This is the edge that trims the left wall of the trench beside a digging bucket. It lies on the outside of the bucket's side wall and must cut 12 mm outside that face, so the shell doesn't drag. We need 600 a year.

Datum is where the mouth line meets the lip's inner face; measure up and back. The wall, 10 mm thick, has four 14 mm round holes at 44, 112, 222 and 290 up, all 25 back. The lip also sticks out 12 mm beyond the wall, from 28 ahead to 92 back, with a weld along the wall's foot.

A stone at mid-length can push it rearward with 67 kN. The driver replaces it alone, with one spanner inside the bucket and nothing to hold outside. Soil is abrasive.

Abrasive soil and a 12 mm reach settle the stock: 12 mm wear steel of 450 HB, laser cut.

The bar is 300 × 90 mm and stands 20 mm ahead of the mouth line. Its front is bevelled at 30° from the inner face down to a 4 mm land, so the edge that cuts lies at the full 12 mm. The bevel is milled. The lower end slants at 20° and rises toward the rear, away from the weld at the wall's foot.

Four 14 mm square holes match the wall's round ones. The 12.5 mm square neck of an M12 carriage bolt can't turn in them, so one spanner on the nut is enough, though the domed head stands 6.5 mm proud. With 67 kN at mid-length, each bolt takes about 17 kN, or 150 MPa in its 12 mm shank, which grade 8.8 bears. The holes' corners have a 1 mm radius.

The part in OpenSCAD (millimetres):

```openscad
// Left cutter. The inner face lies on z = 0 and is bevelled in front; hand is 1 for the left cutter, -1 for the right.
//
// x runs up and y back; the origin is the middle of the bar, 167 mm up and 25 mm back from the brief's datum.

$fn = 96;

CUTTER_T = 12;
BEVEL = 30;  // degrees from the inner face
LAND = 4;    // the thickness left at the edge
CUTTER_L = 300;
CUTTER_W = 90;
CUTTER_SLANT = 20;
CUTTER_R = 2;
BOLT_PAIR = 68;
BOLT_GAP = 110;
BOLT_X = [for (way = [-1, 1], step = [0, BOLT_PAIR]) way * (BOLT_GAP / 2 + step)];
BOLT_HOLE = 14;
SQUARE_R = 1;

hand = 1;

shift = CUTTER_W / 2 * tan(CUTTER_SLANT);
run = (CUTTER_T - LAND) / tan(BEVEL);
eps = 0.01;

module round_corners(r) {
    offset(r = r) offset(delta = -r) children();
}

module cutter() {
    linear_extrude(CUTTER_T)
        round_corners(CUTTER_R)
            polygon([
                for (p = [[-1, -1], [1, -1], [1, 1], [-1, 1]])
                    [p.x * CUTTER_L / 2 + p.y * shift, p.y * CUTTER_W / 2]
            ]);
}

module bolt_holes() {
    for (x = BOLT_X)
        translate([x, 0, -eps])
            linear_extrude(CUTTER_T + 2 * eps)
                round_corners(SQUARE_R)
                    square(BOLT_HOLE, center = true);
}

// The slope runs on past both faces that it opens.
module bevel() {
    rotate([90, 0, 90])
        linear_extrude(2 * CUTTER_L, center = true)
            polygon([
                [-CUTTER_W / 2 - eps, -eps],
                [run - CUTTER_W / 2 + eps / tan(BEVEL), -eps],
                [-CUTTER_W / 2 - eps, CUTTER_T - LAND + eps * tan(BEVEL)]
            ]);
}

mirror([0, 0, hand < 0 ? 1 : 0])
    difference() {
        cutter();
        bolt_holes();
        bevel();
    }
```
